- Datum: ground under the mower's rear axle; x forward, y left, z up, mm.
- The part closes a robotic mower's watertight chassis from above, under a floating shell. Outdoors, hosed. 20,000 a year.
- Tub: rim at z 128, 18 screws round it; two 5 mm pins stand 17 mm above it at (347.5, 0) and (80, −109.5).
- Shell springs, 10.4 mm bore: (−80, ±84), (192, ±140), z 134; together 10 N/mm sideways.
- Shell pegs, 16.6 mm over their rubber: (−85, 0), (135, ±145), z 199. They move 12 mm back, 5 ahead, and swing 0.7° about the rear one.
- Shell's bump magnet, in a 14 mm holder: (322, 0), lower end z 141. It moves with the pegs, over a sensor inside the chassis.
- Height dial's neck, 20 mm: (185, 0); five clicks, 36° apart, at 25 mm radius.
- Deck, z 224: display at (62, 0); eight keys at x 102 and 120, y ±11 and ±33; 20 mm switch at (118, −70); stop-cap pins at (−16, ±26).
- Lid hinge: (250.5, ±15.5), z 173.5. Shell plugs: (232, ±64), z 169. Rain pins: (−42, 66 and 76), z 205.

Everything that moves with the shell is kept outside the dry room. The flange runs out into ears beyond the tub's rim, and these carry the four spring seats and the three peg towers. The pegs' slots therefore open outside the seal.

The peg slots are 29.6 mm long. The 16.6 mm rubbers meet their ends after 10 mm back or 3 mm ahead, and squash for the last 2 mm. The front slots are 22 mm wide, because a 0.7° swing at 220 mm moves those pegs 2.7 mm each way.

It is moulded in glass-filled nylon with a 3.5 mm wall, and shaped for a straight pull without slides. The wall thins to 2.4 mm from below at the switch and the plugs, which are made for thin panels.

The dial's five notches are countersunk straight into the deck, so no separate notch plate is needed. A pocket round the 20 mm neck takes an O-ring.

CAD program (FreeCAD, mm):

```python
"""Cover."""

import math
import FreeCAD as App
import Part
from FreeCAD import Vector

WALL = 3.5  # wall of the large mouldings
DRAFT = 1  # degrees, on walls
RIB_DRAFT = 0.55  # degrees, on ribs, bosses and bores
CUTTER = (185, 0)  # disc, cup, drum and dial share this axis
DIAL_TURN = 72  # degrees each way from the middle level
FLOAT_BACK, FLOAT_AHEAD, SWING = 12, 5, 0.7  # the shell gives this many mm lengthwise, and swings this many degrees about its rear keeper
BIG, SMALL = (4.2, 3.5, 4.7, 8.6), (2.9, 2.4, 3.3, 6.4)
POSTS = [(-80, 84), (192, 140), (192, -140), (-80, -84)]
POST_Z, POST_SEAT_D = 134, 18  # seat of the post springs
POST_SPRING = dict(wire=2.8, outer=16, active_coils=5, free_length=30.5, fitted_length=30)  # the four bend at 10 N a mm; with the buffers they take 1 J, and the chassis brings 0.86 J at full speed
POST_SPIGOT = POST_SPRING["outer"] - 2 * POST_SPRING["wire"] + 0.1  # the end coils are wound 0.4 tighter, and are screwed onto these spigots
REAR_KEEPER, FRONT_KEEPER = (-85, 0), (135, 145)
KEEPERS = [*((FRONT_KEEPER[0], side * FRONT_KEEPER[1]) for side in (1, -1)), REAR_KEEPER]
KEEPER_Z = 199
KEEPER_PLAY = 0.6
KEEPER_WASHER = (30, 5.3, 1.5)  # outside, bore, thickness
BUFFER_D, BUFFER_SQUEEZE = 16.6, 2  # a rubber sleeve on each peg takes the last of the stroke
BUMP_MAGNET = (322, 0, 141)


def lean(height, draft=DRAFT):
    return abs(height) * math.tan(math.radians(draft))


def polar(radius, angle, centre=(0, 0)):
    return centre[0] + radius * math.cos(math.radians(angle)), centre[1] + radius * math.sin(math.radians(angle))


def both(half):
    """A list of (x, y, ...) and its mirror image in y, as one loop."""
    return [*half, *((p[0], -p[1], *p[2:]) for p in reversed(half) if p[1])]


def rect(x0, x1, y0, y1, r=0):
    return [(x0, y0, r), (x1, y0, r), (x1, y1, r), (x0, y1, r)]


def outline(corners, z=0, inset=0):
    """A closed wire through corners (x, y, radius), drawn in by inset."""
    pts = [Vector(c[0], c[1], z) for c in corners]
    hand = math.copysign(1, sum(a.cross(b).z for a, b in zip(pts, pts[1:] + pts[:1])))
    runs = []
    for k, (p, corner) in enumerate(zip(pts, corners)):
        a, b = (p - pts[k - 1]).normalize(), (pts[(k + 1) % len(pts)] - p).normalize()
        p = p + Vector(0, 0, hand).cross(a + b) * (inset / (1 + a.dot(b)))
        if len(corner) < 3 or not corner[2]:
            runs.append([p])
            continue
        r, half = max(corner[2] - inset * math.copysign(1, a.cross(b).z * hand), 0.3), math.acos(a.dot(b)) / 2
        runs.append([p - a * (r * math.tan(half)), p + (b - a).normalize() * (r / math.cos(half) - r), p + b * (r * math.tan(half))])
    edges = []
    for run, following in zip(runs, runs[1:] + runs[:1]):
        if len(run) == 3:
            edges.append(Part.Arc(*run).toShape())
        edges.append(Part.LineSegment(run[-1], following[0]).toShape())
    return Part.Wire(edges)


def pad(corners, z0, z1, inset=0, draft=DRAFT):
    """The outline at z0, extruded to z1 and narrowing by the draft."""
    return Part.makeLoft([outline(corners, z0, inset), outline(corners, z1, inset + lean(z1 - z0, draft))], True, True)


def cone(r0, z0, r1, z1, centre=(0, 0)):
    """A round piece about an upright axis, of radius r0 at z0 and r1 at z1."""
    base, axis = Vector(centre[0], centre[1], z0), Vector(0, 0, z1 - z0)
    if r0 == r1:
        return Part.makeCylinder(r0, abs(z1 - z0), base, axis)
    return Part.makeCone(r0, r1, abs(z1 - z0), base, axis)


def peg(centre, d, z0, z1, draft=RIB_DRAFT):
    """A round boss or core pin, d across at z0 and narrowing to z1."""
    return cone(d / 2, z0, d / 2 - lean(z1 - z0, draft), z1, centre)


def lead_in(d, mouth, toward, centre=(0, 0), size=0.5):
    """The chamfer of a bore d across, which runs from the height mouth toward another."""
    end = mouth + math.copysign(size + 0.4, toward - mouth)
    return cone(d / 2 + size, mouth, d / 2 - 0.4, end, centre)


def rib(a, b, thick, z0, z1):
    """A rib from a to b, thick at its root z0."""
    a, b = Vector(a[0], a[1], 0), Vector(b[0], b[1], 0)
    side = Vector(0, 0, 1).cross(b - a).normalize() * (thick / 2)
    return pad([(p.x, p.y) for p in (a - side, b - side, b + side, a + side)], z0, z1, draft=RIB_DRAFT)


def other_side(shape):
    return shape.mirror(Vector(0, 0, 0), Vector(0, 1, 0))


def pair(*shapes):
    return [s for shape in shapes for s in (shape, other_side(shape))]


DECK_Z = 224  # top of the chassis cover, on which lid and stop bezel rest
LID_MAGNET = (24, 64, DECK_Z + 3.6)
STOP_X, STOP_PIN_Y, STOP_GUIDE_Z = -16, 26, 241  # the cap's two pins run in guides this high
BEZEL_SCREW = (-4, 61)
RIM_Z = 128
TUB_REAR, TUB_SIDE = -52, 100
TUB_PLAN = both([(TUB_REAR, TUB_SIDE, 9), (170, TUB_SIDE, 40), (232, 126, 40), (338, 126, 22)])
RIM_SCREWS = both([(-61.5, 42), (-56, 104), (52, 109.5), (108, 109.5), (162, 109.5), (245, 135.5), (298, 135.5), (338, 126.5), (347.5, 45)])
RIM_PINS, RIM_PIN = [(347.5, 0), (80, -109.5)], (5, 17)  # they lead the cover onto its place before the drum's neck enters; across, high
FLANGE_Z = RIM_Z + WALL
TRAY_Z, BONNET_Z = 205, 169
TRAY_TOP = [(-70, 100), (-70, TRAY_Z), (168, TRAY_Z, 20), (215, BONNET_Z, 20), (300, BONNET_Z, 20), (345, 141), (345, 100)]  # (x, z)
PLINTH = both([(-43.4, 53, 5), (-28, 77, 8), (12, 85, 0), (52, 95, 40), (150, 95, 8), (168, 45, 0)])
TURRET_R = 58
EARS = [[(-58, 0), (-58, 106), (-98, 102, 17), (-98, 27, 4), (-118.5, 21, 14), (-118.5, 0)], [(92, 110), (99, 174, 26), (214, 159, 17), (226, 120), (170, 104)]]
KEEPER_TOWERS = [(KEEPER_WASHER[0] + FLOAT_BACK + FLOAT_AHEAD + 2 * WALL, wide) for wide in (45, 45, 39)]  # the keeper washers move inside them, and meet their ends when the buffers are squeezed to half
SHELL_SOCKETS, SHELL_SOCKET_HOLE = both([(232, 64)]), 10.2  # M8 panel sockets, reached through the open lid
SWITCH, SWITCH_HOLE = (118, -70), 20  # main switch, under the lid
PANEL_THICK = 2.4  # the wall round these holes
BUMP_WELL = rect(BUMP_MAGNET[0] - FLOAT_BACK - 9, 360, -15, 15, 7)  # lets the shell's magnet come near its sensor
LCD_X, LCD_SIZE, LCD_VIEW = 62, (46, 76, 6), (40, 70)
LENS_SIZE = (48, 78, 1)
KEYS = [(x, y) for x in (102, 120) for y in (-33, -11, 11, 33)]  # the first is START
KEY_HOLE, KEY_PILLOW, KEY_SWITCH, KEY_GAP = 15, (12, 0.4), 9.5, 0.25  # hole under each key; its embossed top and height; height of its switch, and the room over it
DISPLAY_BOARD_Z, DISPLAY_BOARD_SCREWS = DECK_Z + KEY_PILLOW[1] - KEY_GAP - KEY_SWITCH, both([(-4, 43), (80, 43), (111, 22)])  # its top
RAIN_PINS = [(-42, 66), (-42, 76)]  # on the ledge behind the deck, open to the sky
RAIN_RING_SEAT = (6.5, 1.2)
VENT = (21, 32)  # over the buzzer; a membrane lets sound and air through
NECK_D, DETENT_R, DETENT_BALL, DETENT_DEEP = 20, 25, 6, 1.1  # the ball sinks this far into each notch
DRUM_TOP, DRUM_PLAY = 216, 0.5
BRACKET_Z = 173.5
BRACKET_X = (245, 261)
BRACKET_SCREWS = both([(250.5, 15.5)])


def centred(size, x=0, y=0, r=0):
    return rect(x - size[0] / 2, x + size[0] / 2, y - size[1] / 2, y + size[1] / 2, r)


def stroke_middle(keeper):
    return keeper[0] - (FLOAT_BACK - FLOAT_AHEAD) / 2, keeper[1]


def keeper_towers(wall):
    top = KEEPER_Z + KEEPER_PLAY + WALL - wall
    return [pad(centred(size, *stroke_middle(p), size[1] / 2 - 3), top, RIM_Z, wall, -DRAFT) for p, size in zip(KEEPERS, KEEPER_TOWERS)]


def keeper_slots():
    long = BUFFER_D + FLOAT_BACK + FLOAT_AHEAD - 2 * BUFFER_SQUEEZE
    plays = [max((x - REAR_KEEPER[0]) * math.sin(math.radians(SWING)), 0.2) for x, _ in KEEPERS]
    return [pad(centred((long, BUFFER_D + 2 * play), *stroke_middle(p), 5), KEEPER_Z, KEEPER_Z + 5, draft=-RIB_DRAFT) for p, play in zip(KEEPERS, plays)]


def cover_body(wall):
    side_view = pad(TRAY_TOP, -150, 150, wall, 0).rotated(Vector(0, 0, 0), Vector(1, 0, 0), 90)
    tray = pad(TUB_PLAN, RIM_Z, TRAY_Z + 5, wall).common(side_view)
    tray = tray.cut(pad(BUMP_WELL, BUMP_MAGNET[2] - 2 - wall, 190, -wall, -DRAFT))
    return [tray, pad(PLINTH, DECK_Z - wall, 170, wall, -DRAFT), peg(CUTTER, 2 * (TURRET_R - wall), DECK_Z - wall, 165, -DRAFT), *keeper_towers(wall)]


def panel_recesses():
    """They thin the wall from below, for the main switch, the shell's sockets and the LCD."""
    lcd = pad(centred(LCD_SIZE, LCD_X, 0, 1), DECK_Z - WALL - 0.5, DISPLAY_BOARD_Z + LCD_SIZE[2] + 0.2, -0.5)
    return [lcd, *(peg(p, d, z - WALL - 0.5, z - PANEL_THICK) for p, d, z in ((SWITCH, 26, DECK_Z), *((p, 17, BONNET_Z) for p in SHELL_SOCKETS)))]


under, (*magnet, magnet_z) = DECK_Z - WALL, LID_MAGNET
pins, levels = both([(STOP_X, STOP_PIN_Y)]), [DIAL_TURN * k / 2 for k in range(-2, 3)]
notch = DETENT_DEEP + DETENT_BALL / 2 * (math.sqrt(2) - 1)  # radius of a 90 degree countersink

cover = pad(TUB_PLAN, RIM_Z, FLANGE_Z, -15)
cover = cover.fuse([pad(both(EARS[0][1:-1]), RIM_Z, FLANGE_Z), *pair(pad(EARS[1], RIM_Z, FLANGE_Z)), *cover_body(0)]).removeSplitter()

# seats of the shell posts, and ribs to the ears
seats = []
for p in POSTS:
    seats.append(peg(p, POST_SEAT_D, FLANGE_Z, POST_Z))
    seats.append(cone(POST_SPIGOT / 2, POST_Z, POST_SPIGOT / 2 - 0.05, POST_Z + 5, p))
    seats.append(cone(POST_SPIGOT / 2 - 0.05, POST_Z + 5, POST_SPIGOT / 2 - 0.6, POST_Z + 6, p))
cover = cover.fuse(seats).removeSplitter()
cover = cover.fuse(pair(
    rib((135, 98), (135, 124), 2.8, FLANGE_Z, 180),
    rib((157, 142), (176, 141), 2.6, FLANGE_Z, FLANGE_Z + 9),
    rib((-96, 63), (-50, 63), 2.6, FLANGE_Z, FLANGE_Z + 12),
    rib((-64, 5), (-49.5, 5), 2.8, FLANGE_Z, 180),
)).removeSplitter()
cover = cover.cut(cover_body(WALL)).removeSplitter()

# on top: guides of the stop cap, the lid's magnet, bosses and ledge of the hinge bracket
top = [peg(p, 8.6, DECK_Z, STOP_GUIDE_Z) for p in pins]
top.append(peg(magnet, 9.6, DECK_Z, magnet_z - 0.3))
top += [peg(p, BIG[3], BONNET_Z, z) for p in BRACKET_SCREWS for z in (BRACKET_Z, BRACKET_Z - 15)]
top.append(rib((BRACKET_X[1] - 1.3, -21), (BRACKET_X[1] - 1.3, 21), 2.6, BONNET_Z, BRACKET_Z))
cover = cover.fuse(top).removeSplitter()

# underneath: bearing of the drum, bosses of the display board, the stop bezel and the rain pins
bosses = [peg(CUTTER, 29, under, DRUM_TOP + DRUM_PLAY), *(peg(p, SMALL[3], under, DISPLAY_BOARD_Z) for p in DISPLAY_BOARD_SCREWS)]
bosses += [*pair(peg(BEZEL_SCREW, SMALL[3], under, DECK_Z - 10)), *(peg(p, 7, TRAY_Z - WALL, TRAY_Z - 7) for p in RAIN_PINS)]
cover = cover.fuse(bosses).removeSplitter()

holes = [peg(p, BIG[2], FLANGE_Z, RIM_Z) for p in RIM_SCREWS] + [peg(p, 5.4, RIM_Z, POST_Z + 3.4) for p in POSTS]
holes += [*keeper_slots(), peg(RIM_PINS[0], RIM_PIN[0] + 0.2, RIM_Z, FLANGE_Z, -RIB_DRAFT), pad(centred((RIM_PIN[0] + 2, RIM_PIN[0] + 0.2), *RIM_PINS[1], 2.5), RIM_Z, FLANGE_Z, draft=-RIB_DRAFT)]
holes += [*panel_recesses(), peg(SWITCH, SWITCH_HOLE, under, DECK_Z, 0), *(peg(p, SHELL_SOCKET_HOLE, BONNET_Z - WALL, BONNET_Z, 0) for p in SHELL_SOCKETS)]
holes += [peg(p, 4.7, DECK_Z, STOP_GUIDE_Z, -RIB_DRAFT) for p in pins] + pair(peg(BEZEL_SCREW, SMALL[1], DECK_Z, DECK_Z - 8))
holes += [peg(CUTTER, NECK_D + 0.4, DRUM_TOP, DECK_Z, -RIB_DRAFT), peg(CUTTER, NECK_D + 3.2, DECK_Z - 2.6, DECK_Z, 0), peg(magnet, 6.1, magnet_z - 3.3, magnet_z, 0)]
holes += [pad(centred(LCD_VIEW, LCD_X, 0, 2), under, DECK_Z, draft=-DRAFT), pad(centred(LENS_SIZE, LCD_X, 0, 3), DECK_Z - LENS_SIZE[2], DECK_Z, -0.2, 0)]
holes += [peg(p, KEY_HOLE, DECK_Z, under) for p in KEYS] + [peg(VENT, 5, DECK_Z, under), lead_in(NECK_D + 0.4, DRUM_TOP + DRUM_PLAY, DECK_Z, CUTTER, 1)]
holes += [peg(p, 2.97, TRAY_Z - 7, TRAY_Z, 0) for p in RAIN_PINS] + [peg(p, RAIN_RING_SEAT[0], TRAY_Z, TRAY_Z - RAIN_RING_SEAT[1]) for p in RAIN_PINS]
holes += [peg(p, SMALL[1], DISPLAY_BOARD_Z, under + 2.2) for p in DISPLAY_BOARD_SCREWS]
holes += [cone(notch - 1.5, DECK_Z - 1.5, notch, DECK_Z, polar(DETENT_R, a, CUTTER)) for a in levels]
holes += [rib(polar(41, a, CUTTER), polar(52, a, CUTTER), 1.6, DECK_Z, DECK_Z - 0.5) for a in levels]  # ticks
holes += [peg(p, BIG[1], BRACKET_Z, BRACKET_Z - 12.5) for p in BRACKET_SCREWS]
cover = cover.cut(holes).removeSplitter()

result = cover
Part.show(result)
```
